The front wheel of a measuring trolley is assembled on its axle and then lifted from below into a fork with open-ended legs. The legs' outer faces are 62 mm apart and their inner faces 50.1 mm; each ends in an 8 mm seat with a slot 8.4 mm wide below it. On the axle sit two 608 bearings (8 mm bore, 7 mm wide) with their outer faces 46 mm apart, a loose spacer of 8.2 mm bore between them, and a 2 mm collar outside each. Wheel and axle must be held without play, as the trolley measures tilt. The wheel carries up to 120 N, on wet building floors. 20 a year.

The bearings' bore fixes the diameter, and strength has no say in it: 60 N a side, on the 8.5 mm from bearing to leg, gives about 12 MPa even where the end is drilled. I turn the axle to 7.98 mm, so that the bearings slide on and the loose spacer is centred well enough. Stainless 303 suits the wet floor and cuts cleanly at this size.

The fastening has to close the fork as well as hold the axle. Bearings, spacer and collars add up to 50 mm in a gap of 50.1 mm, and that 0.1 mm must go. So the axle is 61.6 mm long and ends 0.2 mm inside each leg's outer face. An M5 screw in each end, with a wide washer, then pulls on the leg and not on the axle, and draws it onto the collar. The threads are 11 mm deep. Small chamfers help the bearings on.

The model, in CadQuery:

```python
"""Front axle. It is a little short, so that its screws draw the legs onto the axle collars."""

import cadquery as cq

PITCH = {3: 0.5, 4: 0.7, 5: 0.8, 6: 1, 8: 1.25}
CORE = {3: 2.5, 4: 3.3, 5: 4.2, 6: 5, 8: 6.8}
LEAD = 0.4  # lead-in of bores and shaft ends
WHEEL_BEARING = (8, 12.5, 22, 7)  # 608: bore, inner ring, outside, width
FORK_W = 62


def tapped(body, face, m, depth):
    """A blind tapped hole, drilled three pitches deeper than its thread."""
    return (
        body.faces(face).workplane().hole(m, depth)
        .faces(face).workplane().hole(CORE[m], depth + 3 * PITCH[m])
    )


half = FORK_W / 2 - 0.2
axle = (
    cq.Workplane("XY")
    .circle((WHEEL_BEARING[0] - 0.02) / 2)
    .extrude(half, both=True)
    .edges("%CIRCLE")
    .chamfer(LEAD)
)
for end in (">Z", "<Z"):
    axle = tapped(axle, end, 5, 11)

result = axle
```
